- Air cylinder and base of a small pneumatic gripper; 800 a year.
- Datum: centre of the mounting face, z into the body.
- Adapter: M5 screws at x ±18, y ±23; sleeves 8 h6 x 4 at y −23, projecting 1.8. Air at x −21.5, y +15 (opens) and −15 (closes), O-rings 4 x 1.5. M5 hose fittings must also serve both ports, from the −x side.
- Piston: 39.6 diameter, 40 mm seal, resting at z 3 and moving 8.29. Its seal groove lies 5 to 8.5 above its underside; below 3.5 it is only 37 across.
- Closing bushing: 41.96 spigot with O-ring, from z 23.6 to the joint at z 28.
- Front housing: M5 screws at x ±16.5, y ±24, reaching 9.2 in; half of a 3 x 8 dowel at (25, 12.5).
- Nameplate 44.2 x 11.2 x 0.5 with full-round ends, flush or below, on the +y side.
- Pressure 8 bar, air sometimes damp.

The screw patterns on both ends suggest a 60 mm square block, which leaves 10 mm of wall at the flats of a 40 mm bore. I mill it from 7075-T6 bar for strong M5 threads, hone the bore, hard anodise against wear and damp air, then polish the bore.

The floor is 3 mm thick. As a clamped disc at 8 bar it sees 0.75 × 0.8 × 20²/3² = 27 MPa.

The seal's groove ends at z 19.8 with the piston forward, so the 40 mm bore runs to z 20 and then opens by a 30 degree cone to 42 mm. The closing port enters there, at z 23, and never meets the seal. The opening port enters at z 6, beside the piston's narrow skirt. A second cone at the mouth leads the O-ring in.

Each port is a side thread crossed by a drilling from the base, so either inlet can be used. O-ring recesses 1.2 mm deep squeeze the 1.5 mm cord by a fifth. The nameplate gets a 0.8 mm pocket.

CAD program (build123d, mm):

```python
"""Cylinder housing."""

from math import radians, tan
from build123d import *

WIDTH = 60
CORNER = 5.5
EDGE = 0.3
LEAD = 0.3
CYLINDER_LENGTH = 28
LABEL_LENGTH, LABEL_WIDTH, LABEL_AT = 44.5, 11.5, 10.5
LABEL_POCKET = 0.8
M5 = 5
M5_CORE = 4.2
M3 = 3
M3_CORE = 2.5
DRILL_POINT = 140
SCREW_PITCH = (33, 48)
SCREW_THREAD, SCREW_DRILL = 10.5, 12
DOWEL_AT = (25, 12.5)
DOWEL_HOLE, DOWEL_DRILL = 3.02, 5  # a slip fit, shut in by two blind holes
MOUNT_PITCH, MOUNT_THREAD, MOUNT_DRILL = (36, 46), 10, 11.5  # four M5 to the adapter plate
SLEEVE = 8
SLEEVE_SEAT = 2.2
PORTS = {"A": (15, 6), "B": (-15, 23)}  # y, z
PORT_THREAD, PORT_DRILL = 6.5, 10
PASSAGE, PASSAGE_DEPTH = 2.5, 19.5
DIRECT_X, DIRECT_THREAD = -21.5, 4.4  # takes an ISO 4026 M3 x 3 once a hose replaces the side plug
DIRECT_SEAT, DIRECT_RECESS = 6.8, 1.2  # grips the ring by its rim until the adapter plate squeezes it
BORE, FLOOR, BORE_END = 40, 3, 20  # the seal's track ends short of port B
MOUTH, BORE_LEAD, LEAD_ANGLE = 42, 1.3, 30  # port B enters the mouth, which the free seal passes without touching
MOUTH_AT = BORE_END + (MOUTH - BORE) / 2 / tan(radians(LEAD_ANGLE))
SCREWS = [(x * SCREW_PITCH[0] / 2, y * SCREW_PITCH[1] / 2) for x, y in ((1, 1), (-1, 1), (-1, -1), (1, -1))]
MOUNTS = [(x * MOUNT_PITCH[0] / 2, y * MOUNT_PITCH[1] / 2) for x, y in ((1, 1), (-1, 1), (-1, -1), (1, -1))]
SLEEVES = MOUNTS[2:]
DOWN = (Align.CENTER, Align.CENTER, Align.MAX)


def point(d):
    """Length of a drill's point."""
    return d / 2 / tan(radians(DRILL_POINT / 2))


def facing(origin, way):
    """A place on a face that looks this way; holes go in against it."""
    return Plane(origin, z_dir=way).location


def hole(d, depth, lead=0.0, pointed=False):
    """Cuts a hole at the current locations, with a lead-in chamfer and the drill's point if asked."""
    Cylinder(d / 2, depth, align=DOWN, mode=Mode.SUBTRACT)
    if lead:
        Cone(d / 2, d / 2 + lead, lead, align=DOWN, mode=Mode.SUBTRACT)
    if pointed:
        with Locations((0, 0, -depth)):
            Cone(0, d / 2, point(d), align=DOWN, mode=Mode.SUBTRACT)


def half_section(corners):
    """The sketch of a turned piece, from (diameter, z) corners."""
    with BuildSketch(Plane.XZ) as section:
        with BuildLine():
            Polyline([(d / 2, z) for d, z in corners], close=True)
        make_face()
    return section.sketch


def housing_outline():
    with BuildSketch() as outline:
        Rectangle(WIDTH, WIDTH)
        chamfer(outline.vertices(), CORNER)
    return outline.sketch


with BuildPart() as housing:
    extrude(housing_outline(), CYLINDER_LENGTH)
    ends = housing.edges().group_by(Axis.Z)
    chamfer(ends[0] + ends[-1], EDGE)
    # Blind bore; one cone leads the piston seal into it, and one the bushing's O-ring into the mouth
    rim = MOUTH + 2 * BORE_LEAD * tan(radians(LEAD_ANGLE))
    revolve(half_section([
        (0, FLOOR), (BORE, FLOOR), (BORE, BORE_END), (MOUTH, MOUTH_AT),
        (MOUTH, CYLINDER_LENGTH - BORE_LEAD), (rim, CYLINDER_LENGTH), (0, CYLINDER_LENGTH)]), Axis.Z, mode=Mode.SUBTRACT)
    with Locations((0, 0, CYLINDER_LENGTH)):
        with Locations(SCREWS):
            hole(M5, SCREW_THREAD, LEAD)
            hole(M5_CORE, SCREW_DRILL, pointed=True)
        with Locations(DOWEL_AT):
            hole(DOWEL_HOLE, DOWEL_DRILL, LEAD, pointed=True)
    # Mounting face
    with Locations([facing((x, y, 0), (0, 0, -1)) for x, y in MOUNTS]):
        hole(M5, MOUNT_THREAD, LEAD)
        hole(M5_CORE, MOUNT_DRILL, pointed=True)
    with Locations([facing((x, y, 0), (0, 0, -1)) for x, y in SLEEVES]):
        hole(SLEEVE, SLEEVE_SEAT, LEAD)
    for y, z in PORTS.values():
        with Locations(facing((-WIDTH / 2, y, z), (-1, 0, 0))):
            hole(M5, PORT_THREAD, LEAD)
            hole(M5_CORE, PORT_DRILL, pointed=True)
            hole(PASSAGE, PASSAGE_DEPTH)
        with Locations(facing((DIRECT_X, y, 0), (0, 0, -1))):
            hole(DIRECT_SEAT, DIRECT_RECESS)
            hole(M3, DIRECT_THREAD)
            hole(M3_CORE, z)
    with BuildSketch(Plane.XZ.offset(-WIDTH / 2)):
        with Locations((0, LABEL_AT)):
            SlotOverall(LABEL_LENGTH, LABEL_WIDTH)
    extrude(amount=LABEL_POCKET, mode=Mode.SUBTRACT)

result = housing.part
```
